Our walking robot slips on school desks, as its feet are smooth hard plastic. Please design a grip layer for under the foot.

The sole's underside is flat and nearly elliptical, 37.7 mm wide and 46.7 mm long. From its centre, screws are sunk at 6.1 mm to the outer side, 3.6 mm fore and aft, and at 3 mm to the outer side, 15.5 mm fore and aft. Their heads are 3.2 mm across, and pupils must be able to take them out with the layer in place.

The robot weighs up to 300 g and often stands on one foot, so the layer must not let it rock. Feet scuff sideways at every step, and the edge must not catch. Left and right feet are alike. 4,000 a year.

Thin rubber grips without letting the foot rock, so I use a 0.5 mm self-adhesive sheet. One foot carries 3 N at most on some 1,300 mm², which hardly squeezes it.

The outline follows the sole but stays about 0.85 mm inside its edge, 36 × 45 mm in all. The hard sole then meets an obstacle first, and the rubber's edge is less likely to peel. Going further in would give away standing width, which the robot needs on one leg.

Four 3.6 mm holes let the 3.2 mm screw heads pass, so the foot can be opened without lifting the pad. The holes lie evenly fore and aft, so one pad fits both feet.

A steel-rule die cuts outline and holes in one stroke. It is cheap enough for 4,000 a year, and a moulded pad would need a mould and a separate glue.

CAD program (FreeCAD, mm):

```python
"""Sole pad. Self-adhesive rubber"""

import math
import FreeCAD as App
import Part
from FreeCAD import Vector

ANGLE_HOLE_X = 18.6
ANGLE_HOLE_Z = 3.6
LEG_X = 13
FOOT_X = 25.5
PAD_T = 0.5
PAD_INSET = 1
PAD_HOLE = 3.6
DOME = [(0, 19, 23.5, 2.15), (18, 18.8, 23.3, 2.15)]
FOOT_SCREWS = [(LEG_X + ANGLE_HOLE_X - FOOT_X, k * ANGLE_HOLE_Z) for k in (1, -1)]
TOE_SCREWS = [(3, 15.5), (3, -15.5)]


def spline(points, start, end):
    """The cubic spline through the points, one unit of parameter apart, with these derivatives at its ends."""
    last = len(points) - 1
    factors, rests = [0.0], [start]
    for k in range(1, last):
        f = 1 / (4 - factors[-1])
        rests.append(((points[k + 1] - points[k - 1]) * 3 - rests[-1]) * f)
        factors.append(f)
    slopes = [end]
    for f, r in zip(reversed(factors), reversed(rests)):
        slopes.append(r - slopes[-1] * f)
    slopes = slopes[::-1]

    poles = [points[0], points[0] + start * (1 / 3)]
    for k in range(1, last):
        poles.append((points[k] + slopes[k] * (1 / 3)) * 2 - (points[k + 1] - slopes[k + 1] * (1 / 3)))
    poles += [points[-1] - end * (1 / 3), points[-1]]

    curve = Part.BSplineCurve()
    curve.buildFromPolesMultsKnots(poles, [4] + [1] * (last - 1) + [4],
                                   [float(k) for k in range(last + 1)], False, 3)
    return curve.toShape()


def section(half, high, n):
    """The closed outline in XY. n: 2 an ellipse, 4 full."""
    turns = [k * math.pi / 400 for k in range(401)]
    lifts = [math.sin(t) ** (2 / n) if 0 < k < 400 else 0 for k, t in enumerate(turns)]
    fine = [Vector(half * math.copysign(abs(math.cos(t)) ** (2 / n), math.cos(t)), high * r, 0)
            for t, r in zip(turns, lifts)]
    run = [0.0]
    for a, b in zip(fine, fine[1:]):
        run.append(run[-1] + (b - a).Length)
    points = [fine[0]]
    for k in range(1, 12):
        s = run[-1] * k / 12
        i = max(j for j in range(400) if run[j] <= s)
        points.append(fine[i] + (fine[i + 1] - fine[i]) * ((s - run[i]) / (run[i + 1] - run[i])))
    points.append(fine[-1])

    edge = spline(points, Vector(0, run[-1] / 12, 0), Vector(0, -run[-1] / 12, 0))
    return Part.Wire([edge, edge.rotated(Vector(0, 0, 0), Vector(0, 0, 1), 180)])


def footprint(inset=0.0):
    """The outline of the foot, inset from the rim of its upper shell, 38 x 47. The sole's underside ends 0.15 inside that rim."""
    _, half, long, n = DOME[0]
    return Part.Face(section(half - inset, long - inset, n))


pad = footprint(PAD_INSET).extrude(Vector(0, 0, PAD_T))
for x, y in FOOT_SCREWS + TOE_SCREWS:
    pad = pad.cut(Part.makeCylinder(PAD_HOLE / 2, PAD_T + 2, Vector(x, y, -1)))

result = pad
Part.show(result)
```
